Technicians reach the fuses of an underwater robot through a 106 × 158 mm opening in its flat aluminium deck, corner radius 10, and this part closes it against sea water at 30 m, 0.3 MPa. Measured from the opening's middle, the deck has blind M4 threads, 8.5 deep, at (±65, ±91) and (±65, ±30.3); other screw heads and a hatch limit the part to 73.7 mm either way across and 105 along. Under one screw's head a serrated washer, 7 mm across and 0.5 thick, bonds the part to the hull and its zinc anodes; it needs a seat of bare metal. It is opened often on the quay, by hand tools, and 20 are needed a year.

The deck is plain, so the seal's groove has to be in the cover. I mill it from 6061-T6 plate, sealing side first, and hard anodise it against salt, with the floor of one screw's counterbore masked for the bonding washer.

A rim 20 mm wide round the opening has room for the screws 8 mm from the edge and, inside them, a groove 4.7 wide and 2.7 deep. A 3.53 mm cord is squeezed 0.83 mm in it, and the screw holes stay on the wet side. That makes the cover 146 × 198.

The roof is 5 mm over the 106 × 158 hollow: 0.49 × 0.30 × 106² / 5² = 66 MPa, far below yield. Sea pressure pushes the cover onto its seat, so eight M4 screws only need to close the seal. With 14 mm of height their heads sink 5 mm, out of the way of ropes. A 3 mm chamfer breaks the top edge.

The model, in CadQuery:

```python
"""Electronics cover."""

import cadquery as cq

SIDES = (1, -1)
GROOVE_W = 4.7
GROOVE_DEPTH = 2.7
COVER_WALL, COVER_ROOF, COVER_EDGE, COVER_R, COVER_SEAL_IN, COVER_SCREW_IN, COVER_GRIP = 20, 5, 3, 10, 15.5, 8, 9
TOP_COVER = (146, 198, 14)
METRIC = {3: (0.5, 2.5, 3.4, 6.5), 4: (0.7, 3.3, 4.5, 8), 5: (0.8, 4.2, 5.5, 9.5), 6: (1, 5, 6.6, 11),
          8: (1.25, 6.8, 9, 15), 10: (1.5, 8.5, 11, 18), 12: (1.5, 10.5, 13, 20), 16: (2, 14, 17, 26)}


def corners(across, along):
    return [(i * across / 2, j * along / 2) for i in SIDES for j in SIDES]


def rounded(width, length, radius, height):
    return cq.Workplane("XY").rect(width, length).extrude(height).edges("|Z").fillet(radius)


def seal_track(width, length, radius, depth):
    """The groove for a face seal whose middle line is a rounded rectangle."""
    outer = rounded(width + GROOVE_W, length + GROOVE_W, radius + GROOVE_W / 2, depth)
    inner = rounded(width - GROOVE_W, length - GROOVE_W, radius - GROOVE_W / 2, depth)
    return outer.cut(inner)


def cover_screws(size):
    across, along = size[0] - 2 * COVER_SCREW_IN, size[1] - 2 * COVER_SCREW_IN
    return corners(across, along) + (corners(across / 2.5, along) if across > along else corners(across, along / 3))


def cover_room(size):
    return size[0] - 2 * COVER_WALL, size[1] - 2 * COVER_WALL, COVER_R


def cover_seal(size):
    return size[0] - 2 * COVER_SEAL_IN, size[1] - 2 * COVER_SEAL_IN, COVER_R + COVER_WALL - COVER_SEAL_IN


size = TOP_COVER

width, length, height = size
clearance, head = METRIC[4][2:]
lid = (
    rounded(width, length, COVER_R, height)
    .faces(">Z").edges().chamfer(COVER_EDGE)
    .cut(rounded(*cover_room(size), height - COVER_ROOF))
    .cut(seal_track(*cover_seal(size), GROOVE_DEPTH))
    .faces(">Z").workplane(origin=(0, 0, height))
    .pushPoints(cover_screws(size))
    .cboreHole(clearance, head, height - COVER_GRIP)
)

result = lid
```
